- First wheel of a servo's gear train. It reverses constantly, so its inertia counts: the motor's rotor has about 18 g mm².
- Driven by a pinion on the motor: 10 teeth, module 0.3, 20 degrees, profile shift +0.4, axes 8.4 mm apart. Ratio 4.6:1.
- Sits on its own steel pinion: 12 teeth, module 0.3, shift +0.4, whose teeth run on into the wheel, cut to 3.8 mm across.
- Load 0.05 N m at stall; 3,130 rpm.
- Room: 1.65 mm high, including 0.3 mm of end play, and 7.3 mm radius.
- Greased, enclosed.
- 20,000 a year. The finest hob we have is module 0.25.

With 4.6:1 and ten teeth on the pinion, the wheel has 46. A shift of -0.4 answers the pinion's +0.4 and keeps the axes at 8.4 mm. It comes out 14.16 mm over the tips, inside the 7.3 mm radius.

The tooth force is 0.05 N m / 6.9 mm, about 7 N, or some 60 MPa at the tooth root. 7075 carries that easily. The wheel then has about 11 g mm², which the motor feels divided by 4.6², some 3% of its rotor. Steel would make it 8%.

In the height, 1.2 mm of wheel and 0.3 mm of end play leave 0.15 mm clear. That is too thin for a hub, so it is a plain disc, turned, broached and hobbed. Its hole copies the pinion's shortened teeth, 0.01 mm tight: the tips centre the wheel and the flanks take the torque. Between the teeth the hole is opened to 3.3 mm, clear of the pinion's root fillets.

The part in FreeCAD (millimetres):

```python
"""Wheel 1."""

import math

import FreeCAD as App
import Part
from FreeCAD import Vector


class Gear:
    def __init__(self, module, teeth, shift):
        self.module = module
        self.teeth = teeth
        self.shift = shift


WHEEL_1 = Gear(0.3, 46, -0.4)
PINION_1 = Gear(0.3, 12, 0.4)
PRESSURE_ANGLE, BACKLASH = 20, 0.015
TIP_CUT = 0.1  # modules off the tips of the pinions, which leaves them a land of 0.4 modules
STUB_1_D = 3.8
TIP_PRESS = 0.01
FLANK_PRESS = 0.01
WHEEL_1_W = 1.2


def polar(radius, degrees):
    return Vector(radius * math.cos(math.radians(degrees)), radius * math.sin(math.radians(degrees)), 0)


def tip_d(gear):
    return gear.module * (gear.teeth + 2 + 2 * gear.shift - (2 * TIP_CUT if gear.shift > 0 else 0))


def root_d(gear):
    return gear.module * (gear.teeth - 2.5 + 2 * gear.shift)


def toothed(gear, outside=None, thinning=BACKLASH):
    """The section of a spur gear with a tooth on +X, its tips cut to the diameter outside."""
    alpha = math.radians(PRESSURE_ANGLE)
    pitch, root, tip = gear.module * gear.teeth / 2, root_d(gear) / 2, (outside or tip_d(gear)) / 2
    base = pitch * math.cos(alpha)
    thickness = gear.module * (math.pi / 2 + 2 * gear.shift * math.tan(alpha)) - thinning

    def half_angle(radius):
        roll = math.acos(min(base / radius, 1))
        return math.degrees(thickness / (2 * pitch) + math.tan(alpha) - alpha - math.tan(roll) + roll)

    def spline(points):
        curve = Part.BSplineCurve()
        curve.interpolate(points)
        return curve.toShape()

    foot = max(base, root)
    radii = [foot + (tip - foot) * (k / 4) ** 1.5 for k in range(5)]
    step = 360 / gear.teeth
    rising = [polar(r, -half_angle(r)) for r in radii]
    falling = [polar(r, half_angle(r)) for r in reversed(radii)]
    root_start = polar(root, -half_angle(foot))
    root_end = polar(root, half_angle(foot))
    next_start = polar(root, step - half_angle(foot))

    tooth = []
    if root < base:
        tooth.append(Part.LineSegment(root_start, rising[0]).toShape())
    tooth.append(spline(rising))
    tooth.append(Part.Arc(rising[-1], polar(tip, 0), falling[0]).toShape())
    tooth.append(spline(falling))
    if root < base:
        tooth.append(Part.LineSegment(falling[-1], root_end).toShape())
    tooth.append(Part.Arc(root_end, polar(root, step / 2), next_start).toShape())

    edges = [edge.rotated(Vector(0, 0, 0), Vector(0, 0, 1), k * step) for k in range(gear.teeth) for edge in tooth]
    return Part.Face(Part.Wire(edges))


def stub_minor_d(pinion):
    """The drilled size of a wheel's hole, clear of the fillets at its pinion's roots."""
    return round(root_d(pinion) + 0.6 * pinion.module, 1)


def stub_hole(pinion, stub_d, width):
    """The splined hole of a wheel, tight on the flanks of its pinion's shortened teeth."""
    splines = toothed(pinion, stub_d - TIP_PRESS, BACKLASH + FLANK_PRESS).extrude(Vector(0, 0, width))
    drilled = Part.makeCylinder(stub_minor_d(pinion) / 2, width)
    return splines.fuse(drilled).removeSplitter()


wheel = toothed(WHEEL_1).extrude(Vector(0, 0, WHEEL_1_W))
wheel = wheel.cut(stub_hole(PINION_1, STUB_1_D, WHEEL_1_W))

result = wheel
Part.show(result)
```
